A sheet-steel control box, 310 mm wide with 1.5 mm walls, has a hinged lid that meets the body edge to edge with a 1 mm seam. Along the top and the bottom something must back that seam against dust and give the lid's two M4 screws a thread. The screws sit 75 mm either side of the middle, 8 mm to the lid's side of the seam. The piece is fixed to the inside of the body's wall, and the lid's 1.5 mm flange swings over it, with 0.5 mm between them before coating. The body is 307 mm wide inside, with its corners welded shut. Box and piece are coated together, ten pieces a year.

One flat strip can do both jobs: cover the seam and act as the nut. It is laser-cut from S235, which can be spot-welded to the body before both are powder coated.

The width is 36 mm, centred on the lid's edge. That puts 17 mm under the body's wall for the welds and 18 mm under the lid's flange. The length is 290 mm, which covers nearly the whole seam and still ends 8.5 mm short of each side wall, clear of the weld beads in the corners.

A thread in 1.5 mm sheet would have about two turns of M4. At 4 mm the strip gives nearly six, one screw diameter. The two holes are tapped right through, 8 mm off the strip's centre line, on the lid's side, and 150 mm apart. They are plugged for the coating, as powder in an M4 thread would keep the screw out. The corners are rounded to 2 mm.

CAD program (FreeCAD, mm):

```python
"""Lid strip."""

import FreeCAD as App
import Part
from FreeCAD import Vector

DOWN = Vector(0, 0, -1)
CORNER_R = 2
STRIP_L, STRIP_W, STRIP_T, STRIP_SCREW_Y, STRIP_SCREW_Z = 290, 36, 4, 75, 8  # strips that lap the lid's top and bottom seams


def tapped(at, way, m, depth):
    return Part.makeCylinder(m / 2, depth, at, way)


STRIP_HOLES = [tapped(Vector(STRIP_SCREW_Z, end * STRIP_SCREW_Y, STRIP_T), DOWN, 4, STRIP_T) for end in (-1, 1)]


def make_lid_strip():
    strip = Part.makeBox(STRIP_W, STRIP_L, STRIP_T, Vector(-STRIP_W / 2, -STRIP_L / 2, 0))
    corners = [e for e in strip.Edges if e.BoundBox.ZLength > STRIP_T / 2]
    strip = strip.makeFillet(CORNER_R, corners)
    return strip.cut(STRIP_HOLES)


result = make_lid_strip()
Part.show(result)
```
